Two parallel supports carry a battery tray inside a round hull; this is one of them. Positions along it start at its forward end.

- It spans 330 mm between two end plates. One M5 screw through each plate enters on the support's centreline.
- The centreline lies 71 mm sideways and 42 mm below the hull axis. The tray's flange rests 6 mm above the centreline.
- Strap screws: M4, from above on the centreline, at 34, 124, 188 and 278 mm.
- Everything must pass a bore of 93 mm radius. The tray's side wall stands 63 mm from the hull's centre plane.
- Load: 96 N spread along the length, which includes a factor of 3 for handling.
- Dry inside the hull. 24 a year.

A 12 mm square bar puts its top face exactly 6 mm above the centreline. Its outer lower corner reaches radius 90.7 mm, 2.3 mm inside the bore, and its inner face stands 2 mm clear of the tray wall.

Treated as simply supported, the load gives 96 × 330 / 8 = 3,960 N mm. Where an M4 thread crosses the bar, 8 mm of width remains, with a section modulus of 192 mm³. The stress is 21 MPa, low for 6061-T6.

The bar is sawn to 330 mm. Each end gets an M5 thread 12.4 mm deep, with 3.5 mm of metal around it. The four M4 threads go right through, so they can be tapped without a blind bottom. Standard bar needs no milling on its long faces.

CAD program (CadQuery, mm):

```python
"""Battery rail."""

import cadquery as cq

RAIL = 12
RAIL_END = 24
BATTERY_RAIL_L = 330
PACKS_AT = (79, 233)
STRAP_PITCH = 90
PITCHES = {2.5: 0.45, 3: 0.5, 4: 0.7, 5: 0.8, 6: 1, 8: 1.25, 10: 1.5, 12: 1.75, 33: 1.5}


def tapped(size, thread):
    """A tapped hole running down z from the origin, with its drill point."""
    r = round(size - PITCHES[size], 2) / 2
    depth = thread + 2 * PITCHES[size]
    corners = [(0, 0), (size / 2, 0), (size / 2, -thread), (r, -thread), (r, -depth), (0, -depth - 0.6 * r)]
    return cq.Workplane("XZ").polyline(corners).close().revolve(360, (0, 0, 0), (0, 1, 0))


STRAPS_AT = [z + side * STRAP_PITCH / 2 for z in PACKS_AT for side in (-1, 1)]


def rail_stops(length):
    """Where the tray is screwed down; the battery's straps share these screws."""
    return STRAPS_AT if length == BATTERY_RAIL_L else (RAIL_END, length - RAIL_END)


length = BATTERY_RAIL_L
end_hole = tapped(5, 12.4)

result = (
    cq.Workplane("XY")
    .box(RAIL, RAIL, length, centered=(True, True, False))
    .cut(end_hole.mirror("XY"))
    .cut(end_hole.translate((0, 0, length)))
    .copyWorkplane(cq.Workplane("XZ", origin=(0, -RAIL / 2, 0)))
    .pushPoints([(0, z) for z in rail_stops(length)])
    .hole(4)
)
```
